A toy warrior's right shin needs its outer shell: heavy, armoured, with a full calf and a round ankle joint for show. 150,000 a year.

Datum: ankle axis on the shell's seam; y back, z up, h outward.

- Leg link, which carries the shin: its outer face is at h −3, with a socket 4.6 mm wide and 0.8 mm deep at (−14, 19). Within 3.7 mm of y 0 its flanges and hub stand out to h 6.
- Levelling link, which slides 1.8 mm up and down from its middle place inside the shin: 5.6 mm wide, from (15, 0) by (15, 13) to (8.5, 27) and then straight up, with a hub 7 mm wide at its foot; out to h 6.
- Foot, which tilts 7° each way about the ankle: a tower from y −22 to 20, 10.4 mm to each side and up to z 9; a toe cap 13.3 mm to each side, highest at y −29, z 7.3; a heel dome of 12.3 mm radius about y 20, up to z 5.4; under them all a deck with its top at z −11.7, up to 17.5 mm to each side at the ankle.
- Thigh, which moves with the shin: from z 39 upward, out to h 12.

The inner shell and a knee guard bonded on the front will follow your surface. The guard has a window ahead of y −18, from about z 40 to 62 and from h 4.2 outward. The shin carries no walking load, but a child grips it and drops it. Outward it has room to about h 23, where the right arm swings past.

The shell must look massive and weigh little, so it is a hollow half in blue ABS, moulded with a 1.6 mm wall and pulled straight outward.

The body is 14 to 17 mm deep over most of its height. Beside the thigh that leaves 12.4 mm inside, 0.4 mm more than the thigh needs. An oval bulge of 20 mm radius makes the calf, with three raised ribs. A dished boss 16 mm across stands out to h 20.5 over the ankle and hides the real joint.

The lower edge follows the foot. It hangs to about z −11 beside the ankle and rises to about 6.5 in front, where the toe comes up about 26 × sin 7° = 3 mm. Behind, it rises over the heel dome.

Two screw bosses join the shells. The one at (−14, 19) stands 3.8 mm past the seam and seats in the link's socket, so its screw clamps the link as well. The other is in the calf at (19.5, 32).

A raised grille on the knee gives the front some depth.

CAD program (build123d, mm):

```python
"""Right shin outer. u is the brief's y and v its z, but the ankle axis stands at (4, 29). h runs outward from the seam until the last line mirrors the shell, so that the result's outward is -Z."""

from functools import cache
from math import acos, cos, hypot, pi, radians, sin, tan
from build123d import *

WALL = 1.6
DRAFT = 1
TOP = 60  # higher than any half
ANKLE = (4, 29)
PILOT, CLEARANCE, BOSS, WELL, TUBE, SOCKET, SEAT = 1.9, 2.6, 4.4, 4.9, 7.2, 0.8, 2.2


def oblong(u0, u1, v0, v1, radius=0):
    return [(u0, v0, radius), (u1, v0, radius), (u1, v1, radius), (u0, v1, radius)]


def corners(points):
    """Each corner of an outline (u, v, radius) with the directions that arrive and leave."""
    spots = [Vector(p[0], p[1]) for p in points]
    for k, (spot, p) in enumerate(zip(spots, points)):
        yield spot, (spot - spots[k - 1]).normalized(), (spots[(k + 1) % len(spots)] - spot).normalized(), p[2] if len(p) > 2 else 0


def inset(points, by):
    hand = 1 if sum(a[0] * b[1] - a[1] * b[0] for a, b in zip(points, [*points[1:], points[0]])) > 0 else -1
    moved = []
    for spot, come, go, radius in corners(points):
        spot += Vector(0, 0, hand).cross(come + go) * (by / (1 + come.dot(go)))
        moved.append((spot.X, spot.Y, radius and max(radius - by * (1 if hand * come.cross(go).Z > 0 else -1), 0.3)))
    return moved


def outline(points, h=0):
    """The closed wire through the corners, each rounded by its radius."""
    runs = []
    for spot, come, go, radius in corners(points):
        spot, half = spot + Vector(0, 0, h), acos(max(-1, min(1, come.dot(go)))) / 2
        back = radius * tan(half)
        runs.append([spot - come * back, spot + (go - come).normalized() * (radius / cos(half) - radius), spot + go * back] if radius else [spot])
    edges = []
    for run, following in zip(runs, [*runs[1:], runs[0]]):
        edges += [Edge.make_three_point_arc(*run)] if len(run) > 1 else []
        edges += [Edge.make_line(run[-1], following[0])]
    return Wire(edges)


def pad(points, h0, h1, wall=0, edge=0, bevel=0, draft=DRAFT):
    """An outline drawn from h0 to h1 with draft, its far edge rounded or bevelled; with wall, the room inside it."""
    way, slope = (1 if h1 > h0 else -1), tan(radians(draft))
    h1, edge, bevel = h1 - way * wall, edge and max(edge - wall, 0.4), bevel and max(bevel - 0.6 * wall, 0.3)
    levels = [(h0, 0), *([(h1 - way * bevel, 0)] if bevel else []), (h1, bevel)]
    solid = Solid.make_loft([outline(inset(points, wall + more + slope * abs(h - h0)), h) for h, more in levels], ruled=True)
    return solid.fillet(edge, solid.faces().sort_by(Axis.Z)[-(way > 0)].edges()) if edge else solid


def plate(points, h0, h1):
    return Solid.extrude(Face(outline(points, h0)), (0, 0, h1 - h0))


def post(at, d, h0, h1, draft=0.6, tip=None):
    """A round pin of diameter d at h0 that narrows toward h1 (it widens if the draft is negative)."""
    tip, place = tip or d - 2 * abs(h1 - h0) * tan(radians(draft)), Plane((*at[:2], h0), x_dir=(0.8, 0.6, 0), z_dir=(0, 0, h1 - h0))
    return Solid.make_cone(d / 2, tip / 2, abs(h1 - h0), place) if tip != d else Solid.make_cylinder(d / 2, abs(h1 - h0), place)


def lathe(profile, at=(0, 0)):
    """A profile in (radius, h), revolved about the pull."""
    return Pos(*at[:2]) * Rot(0, 0, 37) * Solid.revolve(Face(Plane.XZ * outline(profile)), 360, Axis.Z)


def band(points, width):
    """The outline of a narrow band along a line of corners."""
    sides = [[], []]
    for k, (spot, come, go, radius) in enumerate(corners(points)):
        come, go = (go if k == 0 else come), (come if k == len(points) - 1 else go)
        for side, way in zip(sides, (1, -1)):
            p = spot + Vector(0, 0, way).cross(come + go) * (width / 2 / (1 + come.dot(go)))
            side.append((p.X, p.Y, radius and radius - way * width / 2 * (1 if come.cross(go).Z > 0 else -1)))
    return sides[0] + sides[1][::-1]


def stroke(points, width, h0=0, h1=TOP):
    """The tool for a panel line."""
    return plate(band(points, width), h0, h1)


def arch(v, u0, u1, high, shape, lean, shear):
    """One section of a hull. shape: how full it is (2 is an ellipse), or the two chamfers of a flat-sided one and the rise of the first."""
    place, middle, half = (lambda u, h: Vector(u, v + shear * h, h)), (u0 + u1) / 2, (u1 - u0) / 2
    if isinstance(shape, tuple):
        a, b, rise = (*shape, shape[0])[:3]
        return Wire.make_polygon([place(*p) for p in ((u0, -0.5), (u0 + lean * (high - rise), high - rise), (u0 + a, high), (u1 - b, high), (u1 - lean * (high - b), high - b), (u1, -0.5))])
    points = []
    for k in range(11):
        c, s = cos(k * pi / 10), sin(k * pi / 10)
        r = (abs(c) ** shape + s**shape) ** (-1 / shape)
        points.append(place(middle + (half - lean * high * r * s) * r * c, (high + 0.5) * r * s - 0.5))
    keel, ways = place(middle, -2), [Vector(-lean, way * shear, way) * (high * pi / 10) for way in (1, -1)]
    return Wire([Edge.make_spline(points, ways, parameters=list(range(11)), scale=False), Edge.make_line(points[-1], keel), Edge.make_line(keel, points[0])])


def hull(rows, wall=0, ruled=False):
    """A half body lofted along v through rows (v, u0, u1, height, shape); with wall, the room inside it, or a skin outside if negative."""
    sections, last = [], len(rows) - 1
    for k, (v, u0, u1, high, shape) in enumerate(rows):
        a, b = rows[max(k - 1, 0)], rows[min(k + 1, last)]
        slopes = [sign * (b[i] - a[i]) / (b[0] - a[0]) for i, sign in ((1, -1), (2, 1), (3, 1))]
        mean, end = sum(slopes) / 3, (k == 0) - (k == last)
        shift = wall * (end or mean / hypot(1, mean))
        grow = [s * shift - wall * hypot(1, s) for s in slopes]
        shape = tuple(max(c - 0.6 * wall, 0.6) for c in shape) if isinstance(shape, tuple) else shape
        sections.append(arch(v + shift, u0 - grow[0], u1 + grow[1], high + grow[2], shape, 0.025, end * tan(radians(DRAFT))))
    return Solid.make_loft(sections, ruled)


def one(shapes):
    """The solid, or the solids, that a boolean leaves."""
    solids = [s for shape in (shapes if isinstance(shapes, list) else [shapes]) for s in shape.solids()]
    return solids[0] if len(solids) == 1 else Compound(solids)


def fused(first, *rest):
    for shape in rest:
        first = one(first.fuse(shape))
    return first


def less(first, *rest):
    return one(first.cut(*rest)) if rest else first


def common(first, second):
    return one(first.intersect(second))


def height(body, at):
    """How high the body stands over a point of the parting plane."""
    return max(p.Z for p, _ in body.find_intersection_points(Axis((at[0] + 0.01, at[1], 0), (0, 0, 1))))


def pilot(at, mouth, floor):
    """The hole in which a screw forms its thread."""
    return post(at, PILOT, mouth - (0.5 if floor > mouth else -0.5), floor, 0.55)


def cut(*tools):
    add(list(tools), mode=Mode.SUBTRACT)


def hollow(room, ribs=(), wells=(), bosses=()):
    """Cores the half out to its room, and leaves ribs, screw wells and screw bosses standing. A screw is (u, v, how far from the parting the two meet, toward its head)."""
    split(bisect_by=Plane.XY)
    stands = [(s, TUBE, s[2]) for s in wells] + [(s, BOSS, -s[2] - SOCKET) for s in bosses]
    cut(less(room, *ribs, *[post(s, d, foot, TOP, -0.6) for s, d, foot in stands]))
    if proud := [post(s, d, foot, 0, -0.6) for s, d, foot in stands if foot < 0]:
        add(proud)
    holes = [lathe([(0, s[2] - 1), (BOSS / 2 + 0.1, s[2] - 1), (BOSS / 2 + 0.1, s[2] + SOCKET), (CLEARANCE / 2, s[2] + SOCKET), (CLEARANCE / 2, s[2] + SEAT),
                    (WELL / 2, s[2] + SEAT), (WELL / 2 + 0.0105 * (TOP - s[2]), TOP), (0, TOP)], s) for s in wells]
    if holes := holes + [pilot(s, -s[2] - SOCKET, min(height(room, s) - 0.3, 11 - s[2])) for s in bosses]:
        cut(*holes)


LINK_T = 3
SHIN_ROWS = [(14, -21.5, 31, 16.6, (2.5, 9)), (25, -21.8, 31, 16.8, (2.5, 9)), (36, -21, 30.5, 16.5, (2.5, 9)), (46, -18, 28, 15.3, (2.5, 8)), (56, -16.6, 25, 14.3, (2.5, 7, 3)),
             (66, -18.3, 23.5, 14, (4.5, 5, 8)), (76, -21.3, 23, 14, (7, 4, 11)), (87, -22.3, 23, 14, (7.5, 4, 11)), (97, -21, 23, 12.6, (6.5, 4, 9)), (105.5, -17.5, 23, 8, (4, 4, 4.5))]
SHIN_SIDE = [(-30, 37), (-19, 35.5), (-9.5, 26.5, 10), (-2.5, 18.4, 9), (12.5, 18.4, 9), (17, 33.5, 5), (30, 39), (45, 40), (45, 89), (24, 87), (8, 82.5, 20), (-12, 81), (-14, 92), (-30, 92)]
CALF, CALF_R, CALF_LONG, CALF_RIBS = (16, 62), 20, 28, (54, 62, 70)
ANKLE_BOSS, ANKLE_BOSS_HIGH, ANKLE_DISH = 16, 20.5, 10
ANKLE_LINE, SHIN_TAB = [(-5.5, 32), (-6.5, 45.5, 4), (1, 44.5, 4), (6, 38.5)], oblong(-30, -10, 33, 41)
SHIN_SCREWS = [(-10, 48, 3), (23.5, 61.2, 0)]
KNEE_VENT = [(-17, 69.6), (-14.2, 70.2), (-14.6, 90.4), (-20.5, 90.9), (-20.8, 85), (-19.8, 76.5)]
KNEE_RIBS = (73.8, 78.1, 82.4, 86.7)


@cache
def shin_hull(wall=0):
    return hull(SHIN_ROWS, wall)


def calf(wall=0):
    oval = Edge.make_ellipse(CALF_LONG - wall, CALF_R - wall, start_angle=0, end_angle=180)
    solid = Solid.revolve(Face(Wire([oval, Edge.make_line(oval @ 1, oval @ 0)])), 360, Axis.X)
    return Pos(*CALF) * Rot(0, 0, 90) * Rot(-90, 0, 0) * solid


@cache
def shin_body(wall=0):
    r, high = ANKLE_BOSS / 2 - wall, ANKLE_BOSS_HIGH - wall
    boss = lathe([(0, 10), (r + 0.6, 10), (r - 0.4, high, 0.5), (ANKLE_DISH / 2, high), (ANKLE_DISH / 2 - 0.2, high - 1.3), (0, high - 1)] if not wall else [(0, 10), (r + 0.4, 10), (r - 0.3, high - 1.2), (0, high - 1.2)], ANKLE)
    return fused(shin_hull(wall), calf(wall), boss)


def shin_side():
    return pad(inset(SHIN_SIDE, 0.15), -5, 30, draft=-2)


def calf_rib(v):
    r = CALF_R * (1 - ((v - CALF[1]) / CALF_LONG) ** 2) ** 0.5
    path = Edge.make_three_point_arc(*[(CALF[0] + (r - sink) * sin(radians(a)), v + rise, (r - sink) * cos(radians(a))) for a, rise, sink in ((8, -1.5, 0.2), (40, 0, 0.3), (72, 1, 1.6))])
    return [Solid.sweep(Face(Wire.make_circle(1.4, Plane(path @ 0, z_dir=path % 0))), Wire([path])), Pos(path @ 0) * Rot(20, 0, 0) * Solid.make_sphere(1.55)]


@cache
def shin_skin():
    with BuildPart() as skin:
        add(shin_body())
        add([shape for v in CALF_RIBS for shape in calf_rib(v)])
        cut(less(stroke(ANKLE_LINE, 0.6), shin_hull(0.25)))
        add(common(pad(SHIN_TAB, -0.4, 3.6), shin_hull(-0.6)))
        gaps = [pad(oblong(-30, -10, v - 0.55, v + 0.55), -1, 20, draft=-0.6) for v in KNEE_RIBS]
        add(less(common(pad(KNEE_VENT, 2, 20, draft=0.6), shin_hull(-1)), *gaps))
    return skin.part


@cache
def shin(side):
    with BuildPart() as half:
        add(shin_skin())
        hollow(shin_body(WALL), **{"wells" if side == "inner" else "bosses": shin_screws(side)})
        add(shin_side(), mode=Mode.INTERSECT)
    return half.part


def shin_screws(side):
    """The front screw clamps the leg link between its well and its boss."""
    front, rear = SHIN_SCREWS
    return [(*front[:2], front[2] + (LINK_T if side == "inner" else 0)), rear]


half = shin("outer")

result = one(half).mirror(Plane.XY)
```
